Please design the base of a tabletop drawing toy. It stands on the table and carries everything else. Origin on the table, x right, y back, z up, in mm.

- Drive unit: its floor plate, 73.8 by 81.8 and 1.5 thick, is centred at (-43, -22) with its top at z = 20. The 77 by 85 cover stands round it at that height. Four 2.3 mm screws come from below at (-74.5, 16.5), (-14, 16.5), (-10.5, -58.5) and (-77, -54).
- Tray: a 5 mm steel spindle turns at (59.5, -39) and reaches down to z = 24.2. The tray's hub runs on the base at z = 43.4.
- Pen arm: a 5.5 mm pin, 20 long and tapering 0.5° a side, swings at (-52, 38). The arm sits at z = 36.
- Figure, up to 50 g: two spring feet at (39.5, 64.8) and (73.5, 64.8), z = 30, each under a 2.3 by 6 screw.

Keep it light; children will lean on it. 50,000 a year.

Four interfaces at four heights would suit separate posts, but at 50,000 a year one ABS injection moulding holds them all in position without extra screws. It is a 2 mm shell, open below, with a deck at 20 mm and 1.2 mm ribs under it. Arches 10 mm high leave four corner feet.

The outline is an L: 120 mm deep at the left and 146 at the right, because the figure's feet stand at y = 64.8.

A well 1.5 mm deep, 0.2 mm larger than the drive's floor plate, locates the unit, so its screws only hold it down.

Stepped, hollow pedestals rise to the tray and the arm. Inside them hang long sleeves. The spindle gets 18.7 mm of bore at 5.15 mm, and the arm 19 mm at 5.7, tapered like its pin. The tray's hub runs on a collar only 8.6 mm across, which keeps the friction radius small. Two shoes carry the pilots for the spring feet.

CAD program (build123d, mm):

```python
"""Base."""

from functools import cache
from math import radians, tan
from build123d import *

WALL = 1.5
RIB = 1.2
DRAFT = 1
RIB_DRAFT = 0.6
PLAY, STEEL_PLAY = 0.2, 0.15  # on the diameter of a moulded pivot, and of a steel pin in a moulded bore
LEAD_IN = 0.3
PILOT_D = 1.8
CLEAR_D = 2.5
DECK = 20
BASE_L, BASE_FRONT, BASE_REAR, BASE_R, BASE_CHAMFER, BASE_WALL = 170, -70, 50, 4, 1.6, 2
WING_LEFT, WING_REAR = 25, 76  # the extension that the figure stands on
ARCH_H, FOOT_TOP, FOOT_SOLE = 10, 24.5, 18.5
BASE_RIB_X, BASE_RIB_Y, BASE_RIB_H = (-32, 2, 30), (-12, 24), 4.5
TRAY_AXIS = Vector(59.5, -39)
TRAY_STEPS = ((30, 28.5), (23, 36), (16, 43))  # width, top
ARM_AXIS = Vector(-52, 38)
ARM_STEPS = ((20, 28), (16, 36))
SLEEVE_L, COLLAR_H = 19, 0.4
SHOE_W, SHOE_H, SHOE_TOE, SHOE_HEEL, ANKLE_W, ANKLE_TOP = 14, 6, 14, 7, 9, 30
TOE_GROOVE_X = 2.2
UNIT = Vector(-43, -22, DECK)
UNIT_W = 77
UNIT_D = 85
UNIT_SCREWS = ((-31.5, 38.5), (29, 38.5), (32.5, -36.5), (-34, -32))
CHASSIS_W, CHASSIS_D = UNIT_W - 2 * WALL - PLAY, UNIT_D - 2 * WALL - PLAY
SPINDLE_D = 5
SPINDLE_L = 28
TRAY_HUB_D, TRAY_HUB_TOP = 8.6, 52.2
TRAY_SEAT = TRAY_STEPS[-1][1] + COLLAR_H
ARM_SEAT = ARM_STEPS[-1][1]
PIVOT_D = 5.5
PIVOT_DRAFT = 0.5
FIGURE = Vector(56.5, 69)
SLIT = 0.4
LUG_T = 2.5
BRACKET_T = 3
LEG_X = 17
LEG_Y = -(SLIT / 2 + LUG_T + BRACKET_T / 2)


def flat(points, plane=Plane.XY, inset=0, r=0):
    """A polygon on a plane, set in and rounded if asked."""
    points = [tuple(p)[:2] for p in points]
    clockwise = sum(a[0] * b[1] - a[1] * b[0] for a, b in zip(points, points[1:] + points[:1])) < 0
    with BuildSketch(plane) as outline:
        Polygon(*(points[::-1] if clockwise else points), align=None)
        if inset:
            offset(amount=-inset, kind=Kind.INTERSECTION)
        if r:
            fillet(outline.vertices(), r)
    return outline.sketch


def rise(points, z0, z1, draft=DRAFT, inset=0, r=0, mode=Mode.ADD):
    """A polygon at z0, extruded up or down to z1 and narrowing by the draft."""
    way = 1 if z1 > z0 else -1
    plane = Plane((0, 0, z0), x_dir=(1, 0, 0), z_dir=(0, 0, way))
    return extrude(flat([(p[0], way * p[1]) for p in map(tuple, points)], plane, inset, r), amount=abs(z1 - z0), taper=draft, mode=mode)


def lead_in(points, z0, z1, r=0):
    """A chamfer round the mouth of a pocket, from its face at z0 to z1."""
    return rise(points, z0, z1, 45, inset=-abs(z1 - z0), r=r and r + abs(z1 - z0), mode=Mode.SUBTRACT)


def corners(x0, x1, y0, y1):
    return (x0, y0), (x1, y0), (x1, y1), (x0, y1)


def about(x, y, width, depth):
    return x - width / 2, x + width / 2, y - depth / 2, y + depth / 2


def block(x0, x1, y0, y1, z0, z1, draft=DRAFT, r=0, mode=Mode.ADD):
    return rise(corners(x0, x1, y0, y1), z0, z1, draft, r=r, mode=mode)


def turned(profile, plane=Plane.XY, mode=Mode.ADD):
    """A profile of (radius, height) revolved about the plane's normal."""
    section = Plane(plane.origin, x_dir=plane.x_dir, z_dir=-plane.y_dir)
    return revolve(flat(profile, section), Axis(plane.origin, plane.z_dir), mode=mode)


def post(x, y, d, z0, z1, draft=0, lead=0, on=Plane.XY, mode=Mode.ADD):
    """A round post from z0 to z1, narrowing by the draft, with a lead-in at its tip."""
    tip, way = d / 2 - abs(z1 - z0) * tan(radians(draft)), 1 if z1 > z0 else -1
    end = [(tip, z1 - way * lead), (tip - lead, z1)] if lead else [(tip, z1)]
    return turned([(0, z0), (d / 2, z0), *end, (0, z1)], on.shift_origin(on.from_local_coords((x, y))), mode)


def bore(x, y, d, z0, z1, draft=0, lead=0, on=Plane.XY):
    """A hole from its mouth at z0 to z1, with a lead-in at the mouth."""
    tip, way = d / 2 - abs(z1 - z0) * tan(radians(draft)), 1 if z1 > z0 else -1
    mouth = [(d / 2 + lead, z0), (d / 2, z0 + way * lead)] if lead else [(d / 2, z0)]
    return turned([(0, z0), *mouth, (tip, z1), (0, z1)], on.shift_origin(on.from_local_coords((x, y))), Mode.SUBTRACT)


def mirrored(points):
    """An outline that is symmetric about x = 0, from its right half."""
    return [*points, *((-x, y) for x, y in points[::-1] if x)]


def base_outline():
    half = BASE_L / 2
    return (-half, BASE_FRONT), (half, BASE_FRONT), (half, WING_REAR), (WING_LEFT, WING_REAR), (WING_LEFT, BASE_REAR), (-half, BASE_REAR)


def octagon(centre, width):
    half, cut = width / 2, width / 10
    return [centre + Vector(*p) for p in mirrored([(half - cut, -half), (half, cut - half), (half, half - cut), (half - cut, half)])]


@cache
def base_body(wall=0):
    """Deck, pedestals and shoes as one lump; with a wall, the room under them."""
    with BuildPart() as body:
        rise(base_outline(), 0, DECK - wall, inset=wall, r=BASE_R - wall)
        chamfer(body.edges().group_by(Axis.Z)[-1], BASE_CHAMFER - wall / 2)
        for centre, steps in ((TRAY_AXIS, TRAY_STEPS), (ARM_AXIS, ARM_STEPS)):
            floor = DECK
            for width, top in steps:
                rise(octagon(centre, width), floor - wall, top - wall, inset=wall)
                if not wall:
                    chamfer([e for e in body.edges() if abs(e.center().Z - top) < 0.01 and (Vector(e.center().X, e.center().Y) - centre).length < width], 0.8)
                floor = top
        for side in (-1, 1):
            x, y = FIGURE.X + side * LEG_X, FIGURE.Y + LEG_Y
            with BuildPart():
                rise(corners(x - SHOE_W / 2, x + SHOE_W / 2, y - SHOE_TOE, y + SHOE_HEEL), DECK - wall, DECK + SHOE_H - wall, 3, inset=wall)
                toe = [(y - SHOE_TOE - 1, DECK + 1.5), (y - ANKLE_W / 2 - 1, DECK + SHOE_H + 0.5), (y - SHOE_TOE - 1, DECK + SHOE_H + 0.5)]
                extrude(flat([(u, v - wall) for u, v in toe], Plane.YZ.offset(x)), amount=SHOE_W, both=True, mode=Mode.SUBTRACT)
            if not wall:
                block(*about(x, y, ANKLE_W, ANKLE_W), DECK + SHOE_H, ANKLE_TOP, 4)
    return body.part


half, under, well = BASE_L / 2, DECK - BASE_WALL, DECK - WALL
with BuildPart() as base:
    add(base_body())
    add(base_body(BASE_WALL), mode=Mode.SUBTRACT)
    # Ribs under the deck
    for x in BASE_RIB_X:
        block(x - RIB / 2, x + RIB / 2, BASE_FRONT + 1, BASE_REAR - 1 if x < WING_LEFT else WING_REAR - 1, under, under - BASE_RIB_H)
    for y in BASE_RIB_Y:
        block(1 - half, half - 1, y - RIB / 2, y + RIB / 2, under, under - BASE_RIB_H)
    # Well that locates the power unit
    block(*about(UNIT.X, UNIT.Y, CHASSIS_W + 2 * WALL, CHASSIS_D + 2 * WALL), well, well - WALL, 0, r=2)
    block(*about(UNIT.X, UNIT.Y, CHASSIS_W + PLAY, CHASSIS_D + PLAY), DECK, well, 0, r=1, mode=Mode.SUBTRACT)
    lead_in(corners(*about(UNIT.X, UNIT.Y, CHASSIS_W + PLAY, CHASSIS_D + PLAY)), DECK, DECK - 0.5, r=1)
    for x, y in UNIT_SCREWS:
        bore(UNIT.X + x, UNIT.Y + y, CLEAR_D, well, well - WALL)
    # Arches between the feet
    for plane, start, end in ((Plane.XZ.offset(-BASE_FRONT), -half, half), (Plane.YZ.offset(half), BASE_FRONT, WING_REAR), (Plane.YZ.offset(-half), BASE_FRONT, BASE_REAR)):
        arch = (start + FOOT_SOLE - 3, -5), (start + FOOT_TOP, ARCH_H), (end - FOOT_TOP, ARCH_H), (end - FOOT_SOLE + 3, -5)
        extrude(flat(arch, plane, r=2), amount=3, both=True, mode=Mode.SUBTRACT)
    arch = (FOOT_SOLE - 3 - half, -5), (FOOT_TOP - half, ARCH_H), (half - FOOT_TOP, ARCH_H), (half - FOOT_SOLE + 3, -5)
    extrude(flat(arch, Plane.XZ.offset(3 - BASE_REAR), r=2), amount=-(WING_REAR - BASE_REAR + 6), mode=Mode.SUBTRACT)
    # Bearing sleeves inside the pedestals
    spindle_end = TRAY_HUB_TOP - SPINDLE_L + 0.5
    post(TRAY_AXIS.X, TRAY_AXIS.Y, SPINDLE_D + 2 * WALL + 0.4, TRAY_STEPS[-1][1] - BASE_WALL, spindle_end, RIB_DRAFT)
    post(ARM_AXIS.X, ARM_AXIS.Y, PIVOT_D + 2 * WALL, ARM_SEAT - BASE_WALL, ARM_SEAT - SLEEVE_L, RIB_DRAFT)
    post(TRAY_AXIS.X, TRAY_AXIS.Y, TRAY_HUB_D, TRAY_SEAT - COLLAR_H, TRAY_SEAT)
    bore(TRAY_AXIS.X, TRAY_AXIS.Y, SPINDLE_D + STEEL_PLAY, TRAY_SEAT, spindle_end, lead=LEAD_IN)
    bore(ARM_AXIS.X, ARM_AXIS.Y, PIVOT_D + PLAY, ARM_SEAT, ARM_SEAT - SLEEVE_L, PIVOT_DRAFT, LEAD_IN)
    # Shoes: a pilot for the screw that holds the leg spring, and grooves between the toes
    for side in (-1, 1):
        x, y = FIGURE.X + side * LEG_X, FIGURE.Y + LEG_Y
        bore(x, y, PILOT_D, ANKLE_TOP, DECK + SHOE_H - BASE_WALL, lead=LEAD_IN)
        for groove in (-TOE_GROOVE_X, TOE_GROOVE_X):
            slope = (y - SHOE_TOE - 1, DECK + 0.9), (y - ANKLE_W / 2 - 1.5, DECK + SHOE_H - 0.4), (y - ANKLE_W / 2 - 1.5, DECK + 8), (y - SHOE_TOE - 1, DECK + 8)
            extrude(flat(slope, Plane.YZ.offset(x + groove)), amount=0.5, both=True, mode=Mode.SUBTRACT)

result = base.part
```
